A belt pulley drives a robot's wrist reducer, whose input cannot bear the belt's side pull of up to 150 N, so two ball bearings must take it. Count all distances outward from the reducer's mounting face. The reducer's case rises to 2.5 mm inside a Ø60 bore in the arm; the bore ends at 18 mm in a Ø94 recess. Twelve M4 screws on Ø82 pass from that recess through the arm into the reducer. The bearings, 20 × 32 × 7 mm, sit on the shaft from 2.7 to 9.7 mm and from 15.5 to 22.5 mm. The pulley's rim begins at 24.5 mm and the belt runs at 30.85 mm. Their holder is needed 300 times a year.

The holder has to centre both bearings on the Ø60 bore that also centres the reducer. A single turned piece in 6061-T6 does this, with its bearing bore and outer pilot concentric.

The pilot is Ø59.97 and fills the arm's bore from 3 to 18 mm. A Ø92 flange, 2 mm thick, lies in the recess under the heads of the reducer's twelve screws, so the holder needs no fastening of its own.

Both bearings share one Ø32 bore. It ends in a shoulder at 22.5 mm with a Ø29 opening, and the reducer's case closes the other end with 0.2 mm to spare. The outer rings slide in and are shut in without circlips. The nose ends at 24 mm, half a millimetre short of the pulley.

The bearing centres are 12.8 mm apart and the belt overhangs by 11.85 mm. The outer bearing thus carries 150 × 24.65 / 12.8 = 289 N, a light load for its size.

The model, in OpenSCAD:

```openscad
// Bearing seat. z runs outward along the shaft; the reducer's mounting face is at z = 62.

$fn = 180;
eps = 0.01;

PLAY = 0.03;  // comes off a pilot that slides into a bored seat
CLEAR = 4.5;  // M4

function pilot_r(d) = (d - PLAY) / 2;

WAVE_PILOT = 60;
WAVE_CASE_HOLES = 12;
WAVE_CASE_PCD = 82;
BELT_Y = 92.85;
PULLEY_FACE = 10.3;
PULLEY_RIM = 1.2;
WAVE_Y = 62;  // the J5 reducer's seat
WAVE_SCREW_Y = 80;  // its screws' seat
BEND_BEARING = [20, 32, 7];  // two of them take the belt's pull off the wave generator
BEND_BEARING_Y = [64.7, 77.5];
SEAT_FLANGE = 2;

WAVE_SPIGOT = 2.5;
PULLEY_Y = BELT_Y - PULLEY_FACE / 2 - PULLEY_RIM;  // the inner rim
BEND_SEAT_R = BEND_BEARING[1] / 2;
SEAT_FOOT = WAVE_Y + WAVE_SPIGOT + 0.5;
SEAT_TOP = WAVE_SCREW_Y + SEAT_FLANGE;
SEAT_SHOULDER = BEND_BEARING_Y[1] + BEND_BEARING[2];
SEAT_NOSE = PULLEY_Y - 0.5;

PILOT_R = pilot_r(WAVE_PILOT);
FLANGE_R = 46;
NOSE_R = 21;
LIP_R = 14.5;
EDGE = 0.5;       // chamfers of the bore, the pilot and the nose
THIN_EDGE = 0.3;  // chamfers of the flange and the lip

module bearing_seat() {
    rotate_extrude()
        polygon([
            // foot
            [BEND_SEAT_R, SEAT_FOOT + EDGE],
            [BEND_SEAT_R + EDGE, SEAT_FOOT],
            [PILOT_R - EDGE, SEAT_FOOT],
            [PILOT_R, SEAT_FOOT + EDGE],
            // flange
            [PILOT_R, WAVE_SCREW_Y],
            [FLANGE_R - THIN_EDGE, WAVE_SCREW_Y],
            [FLANGE_R, WAVE_SCREW_Y + THIN_EDGE],
            [FLANGE_R, SEAT_TOP - THIN_EDGE],
            [FLANGE_R - THIN_EDGE, SEAT_TOP],
            // nose
            [NOSE_R, SEAT_TOP],
            [NOSE_R, SEAT_NOSE - EDGE],
            [NOSE_R - EDGE, SEAT_NOSE],
            // lip over the bearing
            [LIP_R + THIN_EDGE, SEAT_NOSE],
            [LIP_R, SEAT_NOSE - THIN_EDGE],
            [LIP_R, SEAT_SHOULDER + THIN_EDGE],
            [LIP_R + THIN_EDGE, SEAT_SHOULDER],
            [BEND_SEAT_R, SEAT_SHOULDER]
        ]);
}

module case_holes() {
    for (k = [0 : WAVE_CASE_HOLES - 1])
        rotate([0, 0, k * 360 / WAVE_CASE_HOLES])
            translate([WAVE_CASE_PCD / 2, 0, WAVE_SCREW_Y - eps])
                cylinder(d = CLEAR, h = SEAT_FLANGE + 2 * eps, $fn = 96);
}

difference() {
    bearing_seat();
    case_holes();
}
```
